Distributors sell the same cabinet fan under different names. This part carries the name on the front cover.

- It sits in a recess 30.1 x 10.1 mm and 1 mm deep, with walls drafted 2°, and finishes flush with the surface around it.
- From the recess's centre, two 2.0 mm holes lie 10 mm to either side. Each runs 1.1 mm through the cover, then opens to 4.0 mm diameter for the last 0.9 mm.
- Another part lies directly against the cover's back, so nothing may stand out there.
- The cover is ABS V0. It is wiped clean and knocked in use, and must not let the plate be picked out with a fingernail.
- Surroundings: splashes, -20 to +50 °C; V-0 plastic.
- Quantity: 60,000 a year.

Nothing may stand out at the front or back, which rules out screws and leaves the two stepped holes to hold the plate. It is injection moulded in ABS V0, like the cover, so both expand alike.

The plate is 29.7 x 9.7 x 1 mm. That leaves about 0.2 mm all round, too narrow for a fingernail, and brings the face flush. Its rim is drafted 2° for the mould.

Two 1.8 mm pegs, 20 mm apart, pass through the 2.0 mm holes. They are moulded long and straight, along the mould's pull, then staked hot into heads 3.4 mm across and 0.75 mm high. The heads stay 0.15 mm below the cover's back. Staking needs no adhesive or extra piece, but the plate cannot be taken off undamaged.

The part in CadQuery (millimetres):

```python
"""Badge. Its two pegs are staked hot behind the cover's plate."""

import cadquery as cq

BADGE_W = 29.7
BADGE_H = 9.7
BADGE_T = 1
PEG_D, PEG_L, PEG_PITCH, PEG_HEAD_D, PEG_HEAD_H = 1.8, 1.1, 20, 3.4, 0.75
staked = True

badge = cq.Workplane("XY").rect(BADGE_W, BADGE_H).extrude(BADGE_T, taper=2)

# pegs
pegs = (
    cq.Workplane("XY")
    .rarray(PEG_PITCH, 1, 2, 1)
    .circle(PEG_D / 2)
    .extrude(-PEG_L)
)
head = PEG_HEAD_D if staked else PEG_D
heads = (
    cq.Workplane("XY", origin=(0, 0, -PEG_L))
    .rarray(PEG_PITCH, 1, 2, 1)
    .circle(head / 2)
    .extrude(-PEG_HEAD_H * (PEG_HEAD_D / head) ** 2)
)

result = badge.union(pegs).union(heads)
```
